A 182 kg counterweight of stacked slabs rides inside a lifting column, and this is the piece by which it hangs. Measured from the midpoint between the two lift chains, the chains' anchors stand on top of it 118 mm to each side, and the chains, 21 mm deep, run on down through it. The slabs hang on two M16 rods at (45, -58) and (-45, 58) mm, given backward and then sideways. Guide bars 10 mm thick reach in from both sides to 212 mm. A sliding shoe at each end needs two M8 threads, 25 mm to either side of the guide's middle and 190 mm out. At assembly a crane lowers the whole weight by one M16 eye bolt. There is room for 97 mm forward and 80 mm back. Twelve a year.

A plate spans chains, rods and guides in one piece, so I cut it by laser from 15 mm S235 and drill its threads in a jig. The chain anchors weld straight onto it. Half the weight, 0.9 kN, passes from each anchor to a rod 60 mm further in. That makes 54 N m on a section of 136 by 15 mm, about 11 MPa. Hung from the crane's thread in the middle, the plate sees almost the same. A DIN 580 M16 shank is 27 mm long, though, and the top slab is drawn solid, so the eye bolt's collar would stand 12 mm off this 15 mm plate. I therefore ask the slabs' designer for a hole 20 mm wide and 15 mm deep in the top slab, straight below the thread, before the weight is made. It takes the last 12 mm of the shank with 3 mm to spare, so the collar seats on the plate, and it still clears the shank when the slab lies 1.5 mm out on its rods.

It measures 154 by 440 mm and sits 4 mm forward of the chains' line, which leaves 16 mm in front and 7 mm behind. Two slots of 26 by 40 mm let the chains run through with 2.5 mm on each side of their plates. Notches 24 mm wide in the ends clear the guide bars by 7 mm, so only the shoes touch them. The M8 threads for the shoes go right through the plate.

CAD program (FreeCAD, mm):

```python
"""Weight hanger."""

import FreeCAD as App
import Part
from FreeCAD import Vector


def four(x, y):
    return [(-x, -y), (x, -y), (x, y), (-x, y)]


CLEAR = {4: 4.5, 5: 5.5, 6: 6.6, 8: 9, 10: 11, 12: 13.5, 16: 17.5, 20: 22}
CHAIN_PLATE = 21
CHAIN_Y = 118
WEIGHT_OFF = -4
WEIGHT_L = 154
WEIGHT_W = 440
WEIGHT_PLATE_T = 15
WEIGHT_RODS = [(45, -58), (-45, 58)]
SHOE_Y = 190
SHOE_SCREW = 25


def rounded_block(w, h, r, x, y):
    """A block of the plate's thickness about (x, y), its upright edges rounded."""
    block = Part.makeBox(w, h, WEIGHT_PLATE_T, Vector(x - w / 2, y - h / 2, 0))
    upright = [e for e in block.Edges if e.BoundBox.ZLength > WEIGHT_PLATE_T / 2]
    return block.makeFillet(r, upright)


def round_holes(d, points):
    return [Part.makeCylinder(d / 2, WEIGHT_PLATE_T, Vector(x, y, 0)) for x, y in points]


def window(w, h, r, *points):
    return [rounded_block(w, h, r, x, y) for x, y in points]


def make_weight_plate():
    """About the midpoint between the chains, x backward; the long slots are for the slabs and the bottom plate, not for this one."""
    plate = rounded_block(WEIGHT_L, WEIGHT_W, 20, WEIGHT_OFF, 0)
    cuts = window(24, 30, 6, (0, -WEIGHT_W / 2), (0, WEIGHT_W / 2))
    cuts += window(CHAIN_PLATE + 5, 40, 5, (0, -CHAIN_Y), (0, CHAIN_Y))
    cuts += round_holes(CLEAR[16], WEIGHT_RODS)
    cuts += round_holes(8, four(SHOE_SCREW, SHOE_Y))
    return plate.cut(cuts)


p = make_weight_plate()
p = p.cut(round_holes(16, [(0, 0)]))  # for the crane's eye bolt, whose shank needs a hole in the top slab

result = p
Part.show(result)
```
